The lifting deck of a pallet cart is guided by four upright pins, and each slides in a bronze bush. Your part holds one bush on the chassis. Datum: the inner face of a 10 mm side plate, with clearance holes for two M8 screws, level with each other and 30 mm apart. The pin's axis stands 35 mm in from that face, midway between the screws.

The bush measures 32.05 mm outside and 20 mm in length, plus a flange of 36 × 2 mm at its lower end. When the deck is down, its beam stops 23 mm above the screws' centreline. If the cart hits a buffer, the pin pushes with 2.6 kN parallel to the plate. 800 a year.

A block sawn from bright S355 bar needs little machining: the back is faced and tapped, and the seat is bored. It is 58 mm long, 50 wide and 20 high, as high as the bush is long, and its top stays 13 mm below the beam.

The seat is bored to 32 mm, so the bush presses in by 0.05 mm. A 0.5 mm chamfer at the lower mouth leads it in, since its flange ends up underneath. The wall round the seat is 7 mm at the front and 9 mm at the sides.

Two M8 threads enter from the back at mid-height. The buffer load twists the block with 2.6 kN × 35 mm = 91 N m, or 3 kN at each screw, well within an M8's preload. The holes are 19 mm deep and stop about 3 mm short of the seat. The steel is blackened.

The part in build123d (millimetres):

```python
"""Guide block. The origin lies on the pin's axis, level with the block's underside; the side plate's inner face is at x = 35."""

from build123d import *

EDGE = 0.5  # lead-in chamfer
SIDE_X = 385
BEAM_X = 350
GUIDE_BLOCK, GUIDE_SCREWS = (58, 50, 20), 30
BUSH_D = 32
UP = (Align.CENTER, Align.CENTER, Align.MIN)


def grid(dx, dy):
    """The corners of a rectangle about the origin, or the two ends of a line."""
    return sorted({(i * dx / 2, j * dy / 2) for i in (-1, 1) for j in (-1, 1)})


GUIDE_BACK, GUIDE_TAP = SIDE_X - BEAM_X, 15

with BuildPart() as block:
    with Locations((GUIDE_BACK - GUIDE_BLOCK[0] / 2, 0)):
        Box(*GUIDE_BLOCK, align=UP)
    with Locations(Rot(180, 0, 0)):
        CounterSinkHole(BUSH_D / 2, BUSH_D / 2 + EDGE, None, 90)
    with Locations(Plane.YZ.offset(GUIDE_BACK)):
        with Locations(*[(y, GUIDE_BLOCK[2] / 2) for y, _ in grid(GUIDE_SCREWS, 0)]):
            Hole(8 / 2, GUIDE_TAP + 4)

result = block.part
```
